Background: on each of a vehicle's four track units, this upright plate hangs the wheel beam from the outer end of the drive axle. Two units are on the left, two on the right; one part should serve both.

From the axle's centre (x rearward, z up):

- Bearing carrier: 124 mm spigot, 176 mm flange, six M10 screws on a 150 circle.
- Two beam pins at (-213, -200) and (165, -200). Their 25 mm seats stand 19 out of a 44 mm spacer, which bears on one face; a 37 mm washer bears on the other.
- Track cover: an M12 bolt with a 24 mm spacer at (242, -77).
- Wheels turn in the same plane: 230 mm across at (-355, -305) and (426, -28); 160 mm at (-145, -340), (55, -340), (255, -340) and (360, -212).
- About 3 kN passes from the pins to the carrier.
- Mud and stones. 80 a year.

I join the four seats with one taut outline: radius 93 round the carrier, 38 at the pins and 28 at the cover bolt. The closest wheels, the two below its lower edge, stay 22 mm away.

The plate is 6061-T6, 20 mm thick. That is 1 mm more than the pins' seats stand out, so the nuts clamp the plate and do not run onto the shoulder. If one pin takes all 3 kN, it bears at 3,000 / (25 x 19) = 6 MPa.

A solid plate would be needlessly heavy. I mill pockets 8 mm deep into both faces, which leaves a 4 mm web inside a 14 mm rim, with full-thickness lands under the flange, spacers and washers. Six 50 mm windows lighten the web further. Equal pockets and through threads make both faces alike, so the plate turns over to serve either side.

The blank is laser-cut. The bore is milled, because it centres the carrier, and the pin holes are made in a jig.

The part in build123d (millimetres):

```python
"""Outer side plate, drawn flat: x points rearward and y up (the brief's z), from the axle's centre; z = 0 is the middle of the thickness."""

import math
from functools import cache
from build123d import *

FRAME_PINS = [(-213, -200), (165, -200)]
LOBE = (242, -77)  # the track cover's bolt
SIDE_T, SIDE_RIM, SIDE_BOSS, SIDE_PIN_BOSS, SIDE_LOBE = 20, 14, 93, 38, 28
OUTER_POCKET = 8
SIDE_WINDOWS, SIDE_WINDOW = [(-122, -112), (-148, -176), (-78, -176), (29, -176), (-28, -128), (92, -116)], 50
SLEEVE_D = 124
BOSS_PCD = 150
PEG_ARM = math.hypot(*LOBE)


def polar(r, degrees):
    return r * math.cos(math.radians(degrees)), r * math.sin(math.radians(degrees))


def ring(pcd, count, start=0):
    return [polar(pcd / 2, start + 360 * k / count) for k in range(count)]


def tangents(circles):
    """For circles (x, y, r) taken anticlockwise: the angle at which a taut band leaves each. A negative r presses in from outside."""
    return [math.degrees(math.atan2(b[1] - a[1], b[0] - a[0]) - math.acos((a[2] - b[2]) / math.dist(a[:2], b[:2]))) for a, b in zip(circles, circles[1:] + circles[:1])]


def band(circles, grow=0):
    """The face inside a taut band round the circles."""
    leave, edges = tangents(circles), []
    on = lambda c, a: Vector(c[0], c[1]) + Vector(*polar(c[2] + grow, a))
    for k, c in enumerate(circles):
        sweep = (leave[k] - leave[k - 1]) % 360 - 360 * (c[2] < 0)
        edges.append(Edge.make_three_point_arc(on(c, leave[k - 1]), on(c, leave[k - 1] + sweep / 2), on(c, leave[k])))
        edges.append(Edge.make_line(on(c, leave[k]), on(circles[(k + 1) % len(circles)], leave[k])))
    return Face(Wire(edges))


SIDE_OUTLINE = [(0, 0, SIDE_BOSS), *((*p, SIDE_PIN_BOSS) for p in FRAME_PINS), (*LOBE, SIDE_LOBE)]


@cache
def side_pocket(rib=0):
    with BuildSketch() as pocket:
        add(band(SIDE_OUTLINE, -SIDE_RIM))
        for x, y, r in SIDE_OUTLINE:
            with Locations((x, y)):
                Circle(r - 3, mode=Mode.SUBTRACT)
        if rib:
            with Locations(Rot(0, 0, tangents(SIDE_OUTLINE)[-1] - 90) * Pos(0, SIDE_BOSS - rib)):
                Rectangle(2 * PEG_ARM, 2 * rib, align=Align.MIN, mode=Mode.SUBTRACT)
        fillet(pocket.vertices(), 9)
    return pocket.sketch


def side_plate(pocket, depth, lobe_hole):
    """Hangs the beam from the drive axis; pocketed on both faces, so that it serves left and right."""
    with BuildPart() as plate:
        with BuildSketch():
            add(band(SIDE_OUTLINE))
            Circle(SLEEVE_D / 2, mode=Mode.SUBTRACT)
            for spots, d in ((SIDE_WINDOWS, SIDE_WINDOW), (FRAME_PINS, 25), ([LOBE], lobe_hole), (ring(BOSS_PCD, 6), 10)):  # the last are M10
                with Locations(*spots):
                    Circle(d / 2, mode=Mode.SUBTRACT)
        extrude(amount=SIDE_T / 2, both=True)
        for z in (-SIDE_T / 2, SIDE_T / 2 - depth):
            extrude(Pos(0, 0, z) * pocket, depth, (0, 0, 1), mode=Mode.SUBTRACT)
    return plate.part


@cache
def make_outer_side_plate():
    return side_plate(side_pocket(), OUTER_POCKET, 12)  # M12 for the cover


result = make_outer_side_plate()
```
